- Fifteen a year, all for one tabletop sculpture.
- This part joins the lower end of a sheet-steel blade to a flat ring. Fifteen sit side by side, one every 24°, and must not touch.
- Datum: the ring's axis and top face; x points outward, square to one of the ring's flats.
- The ring reaches from x = 37 to 64 mm. It has M4 tapped holes at (43, −6) and (56, −9) mm. The screws are ISO 4762 M4 × 8, class 8.8, tightened to 2.8 N m, which clamps with 3.2 to 4.1 kN each.
- The blade is 2.5 mm thick and stands upright along x, with its middle at y = −0.4 mm. A notch in its inner edge ends at x = 66 mm; the notch's roof is 4.5 mm above the ring.
- After folding and firing, a blade may stand up to 1 mm to either side of its place. It must still fit any station without force.
- Load: 3.5 N m in the plane of the ring's top, and 132 N upward through the blade.
- The blade gets its fired enamel after this part is on it. Where this part and the ring meet, both are roughened, degreased and dry, without glass, oil or wax. The sculpture is kept indoors.

Because the blade stands upright, a flat piece will do: a sector that covers the ring's width, with two prongs reaching out to 74 mm. It is laser-cut from 4 mm S235, which welds well and leaves 0.5 mm under the notch's roof.

The slot between the prongs is 3 mm wide, 0.25 mm clear on each side of the sheet, and runs 8 mm from the notch's end to the tips. Its mouth is flared to guide the blade in. Weld closes the play. Each prong is about 5 mm wide.

The blade's error decides the rest. The sides stop 1 mm short of the sector's borders, so neighbours are 2 mm apart and each can stray by 1 mm. The two 4.5 mm holes are drilled last, after firing, where the foot has come to lie over the ring's pattern.

The holes are 13.3 mm apart, so 3.5 N m puts about 260 N on each screw. Clamped with 3.2 kN at a friction of 0.2, a screw holds 640 N.

CAD program (build123d, mm):

```python
"""Lower fork. A flat fork with two screw holes, one behind the other: the keel, the blade's lowest facet, stands upright, so this one needs no twist.

The origin is the root of the slot, at mid-thickness: from the brief's datum it lies at x = 66, y = -0.4, and 2 above the ring's top.
A twisted upper fork joins the blade's upper end to a second ring, higher up; the UPPER_ values and LEAN serve here only to place the keel.
"""

import math
from build123d import *

BLADES = 15
PITCH = 360 / BLADES
SHEET = 2.5
BEND_RADIUS = 2.5
K_FACTOR = 0.38
WAIST_IN, WAIST_OUT = (-24, -40), (98, -147)  # fold between web and flank
KEEL_TOP, HEEL = (-47, -85), (23, -219)  # fold between flank and keel
WAIST_ANGLE = -60
WAIST_BRIDGES = 5
KEEL_BRIDGES = 5
EDGE_BREAK = 0.5  # all rims are rounded, as enamel draws back from a sharp edge
LEAN = 31  # of the web from upright, and so the twist of the upper fork
PLATE = 4
FORK_RADIUS, TIP_RADIUS, BLEND_RADIUS = 1.5, 2.5, 2
SLOT_PLAY = 0.25  # on each side of the sheet
FORK_SLOT = SHEET + 2 * SLOT_PLAY
FORK_LEAD = 0.5  # lead-in at the slot's mouth
UPPER_LEVEL = 237  # middle of the upper forks' thickness
UPPER_ROOT = (99, 23)  # where the fork's slot and the blade's notch meet
UPPER_HEADING = 22.5
LOWER_RING_IN, LOWER_RING_OUT = 37, 64  # from the axis to the flats
LOWER_HOLES = [(43, -6), (56, -9)]  # a driver 10 across reaches both straight down through the upper ring
LOWER_FROM = -17.5  # bearing from a keel to the gap between two forks
FORK_GAP = 2
LOWER_END = 74  # from the axis to the prongs' tips
RING_GAP = 2  # the keel's notch keeps this far outside the ring
CLEARANCE_D = 4.5


class Fold:
    """A slotted fold from a to b in the flat. What lies to its left turns up by the angle."""

    def __init__(self, a, b, angle, bridges):
        self.a, self.b, self.angle = Vector(a), Vector(b), angle
        self.line = Plane(origin=self.a, x_dir=self.b - self.a, z_dir=(0, 0, 1)).location
        self.length = (self.b - self.a).length
        self.pitch = self.length / bridges
        self.bridges = [(i + 0.5) * self.pitch for i in range(bridges)]
        self.slots = [i * self.pitch for i in range(bridges + 1)]
        self.allowance = math.radians(abs(angle)) * (BEND_RADIUS + K_FACTOR * SHEET)
        self.move = self.bent(1) * self.across(1).inverse()  # carries the flap from the flat to its folded place

    def across(self, share):
        """The flat's frame at that share of the way through the bend."""
        return self.line * Pos(0, (share - 0.5) * self.allowance)

    def bent(self, share):
        """The same frame once the fold is made."""
        centre = SHEET + BEND_RADIUS if self.angle > 0 else -BEND_RADIUS
        return self.across(0) * Pos(0, 0, centre) * Rot(share * self.angle, 0, 0) * Pos(0, 0, -centre)


def carried(place, point):
    return (place * Pos(point)).position


FORK_AXIS = Location(UPPER_ROOT, UPPER_HEADING)
UPPER_SEAT = Pos(0, 0, UPPER_LEVEL) * FORK_AXIS
BLADE_SEAT = UPPER_SEAT * Rot(90 - LEAN, 0, 0) * Pos(0, 0, -SHEET / 2)
WAIST_FOLD = Fold(WAIST_OUT, WAIST_IN, WAIST_ANGLE, WAIST_BRIDGES)
FLANK = Plane(BLADE_SEAT * WAIST_FOLD.move * Fold(HEEL, KEEL_TOP, 0, KEEL_BRIDGES).line)
KEEL_ANGLE = math.degrees(math.atan(FLANK.z_dir.Z / FLANK.y_dir.Z))
KEEL_FOLD = Fold(HEEL, KEEL_TOP, KEEL_ANGLE, KEEL_BRIDGES)
KEEL_SEAT = BLADE_SEAT * WAIST_FOLD.move * KEEL_FOLD.move
KEEL = Plane(KEEL_SEAT).offset(SHEET / 2)
LOWER_ROOT = Pos(LOWER_RING_OUT + RING_GAP, -KEEL.origin.dot(KEEL.z_dir))


def corners(sketch, points):
    """The corners of a sketch that lie at these points."""
    return [sketch.vertices().sort_by_distance(Vector(p))[0] for p in points]


def sharp_corners(sketch):
    """The corners of a sketch whose edges meet at an angle."""
    ends = [(edge @ end, edge % end) for edge in sketch.edges() for end in (0, 1)]
    found = []
    for corner in sketch.vertices():
        a, b = [tangent for at, tangent in ends if (at - Vector(corner)).length < 1e-4]
        if a.cross(b).length > 0.3:
            found.append(corner)
    return found


def rounded_plate(flat, thickness):
    """A cut flat as a solid on z = 0, with its rim rounded."""
    with BuildPart() as plate:
        extrude(flat, amount=thickness, dir=(0, 0, 1))
        fillet([edge for face in plate.faces().filter_by(Plane.XY) for edge in face.outer_wire().edges()], EDGE_BREAK)
    return plate.part


def slit(end):
    """A fork's slot, along +x from its root to the prongs' end, with a lead-in at its mouth."""
    half = FORK_SLOT / 2
    side = [(0, half), (end - 2 * FORK_LEAD, half), (end + 2 * FORK_LEAD, half + 2 * FORK_LEAD)]
    with BuildSketch() as slot:
        Polygon(*side[::-1], *[(x, -y) for x, y in side], align=None)
        fillet(slot.vertices().group_by(Axis.X)[0], SLOT_PLAY)
    return slot.sketch


def lower_fork_flat():
    """The lower fork as it is cut, about the root of its slot: a sector with two prongs."""
    def side(bearing, x, inward):
        angle = math.radians(bearing)
        return x, x * math.tan(angle) + inward * FORK_GAP / 2 / math.cos(angle)

    low = [side(LOWER_FROM, x, 1) for x in (LOWER_RING_IN, LOWER_RING_OUT)]
    high = [side(LOWER_FROM + PITCH, x, -1) for x in (LOWER_RING_OUT, LOWER_RING_IN)]
    root = LOWER_ROOT.position
    left, right = high[0][1], 2 * root.Y - high[0][1]
    crotch, tips = (LOWER_RING_OUT, right), [(LOWER_END, right), (LOWER_END, left)]
    with BuildSketch() as flat:
        Polygon(*low, crotch, *tips, *high, align=None)
        fillet(corners(flat, tips), TIP_RADIUS)
        fillet(corners(flat, [crotch]), BLEND_RADIUS)
        fillet(sharp_corners(flat), FORK_RADIUS)
        with Locations(LOWER_ROOT):
            add(slit(LOWER_END - root.X), mode=Mode.SUBTRACT)
    return LOWER_ROOT.inverse() * flat.sketch


with BuildPart() as fork:
    with Locations((0, 0, -PLATE / 2)):
        add(rounded_plate(lower_fork_flat(), PLATE))
    # Drilled in the jig after firing, where the foot has come to lie, so that the holes meet the ring's without force
    with Locations([carried(LOWER_ROOT.inverse(), hole) for hole in LOWER_HOLES]):
        Hole(CLEARANCE_D / 2)

result = fork.part
```
